A laser on a long bar is hung in front of a sewer crawler's camera, and this piece is the lower half of the clamp that holds the bar to the round nose of the camera's carrier. From the carrier's front face and the nose's axis, the nose is 46 mm across from 5 to 23 mm, with screw heads round it up to 8; a turning neck of 60 mm follows from 23.5, and a fork that sweeps 40 mm radius from 39; the bar, 28 mm wide, lies with its top 43 mm below the axis and has M6 screws at 15 and 31 mm, and the clamp's upper half brings two M4 screws 31 mm to each side. The bar's moment is 6 N m nose-down, doubled by bumps, in sewage, and the yearly number is 150.

Only 15 mm of the nose is free, so the clamp itself is 12 mm thick, from 9 to 21 mm. That is too short to hold the bar: one screw in its middle would have a lever of 6 mm, and 12 N m would pull on it with 2 kN. I run a toe forward under the neck to 38 mm. The bar pries about the saddle's rear edge, and the front screw, 22 mm ahead of it, sees about 550 N.

The toe is 12 mm high, so its top passes 1 mm below the turning neck, and its end stops 1 mm before the fork. It is 32 mm wide, a little more than the bar.

I mill the saddle from 6061 and anodise it. Its upper face stops 0.5 mm below the axis, so the M4 screws squeeze the nose before the halves meet. The sides slope in from 76 mm to the toe's width. The rear M6 thread is blind and ends short of the bore.

The model, in CadQuery:

```python
"""Clamp saddle."""

import cadquery as cq

PITCH = {1.6: 0.35, 2: 0.4, 2.5: 0.45, 3: 0.5, 4: 0.7, 5: 0.8, 6: 1, 8: 1.25, 12: 1.5, 16: 1.5}
CORE = {2: 1.6, 2.5: 2.05, 3: 2.5, 4: 3.3, 5: 4.2, 6: 5, 8: 6.8, 12: 10.5, 16: 14.5}
NOSE_D = 46
CLAMP_X = (9, 21)
CLAMP_W = 76
CLAMP_SCREWS = 62
CLAMP_GAP = 0.5
BAR_W = 28
BAR_TOP = -43
BAR_SCREWS = (15, 31)
TOE_END = 38
TOE_H = 12
SIDES = (-1, 1)  # right, left


def drill(body, plane, points, d, deep):
    """Holes down the -z of the plane, at these points on it."""
    return body.copyWorkplane(plane).pushPoints(points).hole(d, deep)


def tap(body, plane, points, d, deep):
    """Blind threads, with the tap drill two pitches deeper."""
    body = drill(body, plane, points, d, deep)
    return drill(body, plane, points, CORE[d], deep + 2 * PITCH[d])


CLAMP_MIDDLE = sum(CLAMP_X) / 2

half = [(CLAMP_W / 2, -CLAMP_GAP), (CLAMP_W / 2, -24), (BAR_W / 2 + 2, BAR_TOP)]
saddle = (
    cq.Workplane("YZ", origin=(CLAMP_X[0], 0, 0))
    .polyline(half + [(-y, z) for y, z in half[::-1]])
    .close()
    .extrude(CLAMP_X[1] - CLAMP_X[0])
)

# a toe under the camera's neck spreads the bar's moment
toe = cq.Workplane("XY", origin=(CLAMP_X[1], 0, BAR_TOP)).box(
    TOE_END - CLAMP_X[1], BAR_W + 4, TOE_H, centered=(False, True, False)
)
saddle = saddle.union(toe)

nose = cq.Workplane("YZ", origin=(CLAMP_X[0], 0, 0)).circle(NOSE_D / 2).extrude(CLAMP_X[1] - CLAMP_X[0])
saddle = saddle.cut(nose)

top = cq.Workplane("XY", origin=(CLAMP_MIDDLE, 0, -CLAMP_GAP))
saddle = tap(saddle, top, [(0, s * CLAMP_SCREWS / 2) for s in SIDES], 4, 11)

# the underside looks down, with its x along y and its y along x
underside = cq.Workplane("YX", origin=(0, 0, BAR_TOP))
saddle = tap(saddle, underside, [(0, BAR_SCREWS[0])], 6, 13.5)
saddle = drill(saddle, underside, [(0, BAR_SCREWS[1])], 6, TOE_H)  # M6

result = saddle
```
